- Keeps a V-belt pulley on the end of its shaft; one on the motor, one on the gearbox.
- Held by an M16 screw in the shaft's end, with a lock washer 26 across under its head.
- Pulley bores: 48 and 45. Their keyways reach up to 28 from the axis.
- The pulley's hub is about 92 across at its face, which stands 1 mm beyond the shaft's end.
- The belt makes no axial force. The washer carries only the screw's clamping force.
- Indoors, inside a closed guard.
- 240 a year, the same piece for both shafts.

A plain disc does this, laser-cut from 8 mm S235 plate with one 17.5 hole for the M16 screw. It needs no turning.

The outside is 64 mm. That covers the larger bore by 8 mm all round and still laps the keyway's corner by 3 mm, so the same washer serves both pulleys. Because the hub stands 1 mm proud of the shaft, the washer presses on the pulley and not on the shaft's end.

The clamping force has to cross from the lock washer's edge to the rim of the bore, 11 mm further out. A thin standard washer would dish there. So would this one under a fully tightened 8.8 screw, which pulls with 80 kN at about 210 N m: the bending moment across the disc is 80 000 x 11 / π = 280 000 N mm, and on a section of 46.5 x 8² / 6 = 496 mm³ that makes 565 MPa, against the plate's yield of 235. The pulley needs no such force, so tighten the screw to 60 N m and no more. That gives about 23 kN and 160 MPa, and 8 mm of plate stays flat.

CAD program (CadQuery, mm):

```python
"""Pulley washer."""

import cadquery as cq

CLEAR = {4: 4.5, 5: 5.5, 6: 6.6, 8: 9, 10: 11, 12: 13.5, 16: 17.5, 20: 22}

bore = CLEAR[16]
outside = 64
width = 8

result = cq.Workplane("YZ").circle(outside / 2).circle(bore / 2).extrude(width)
```
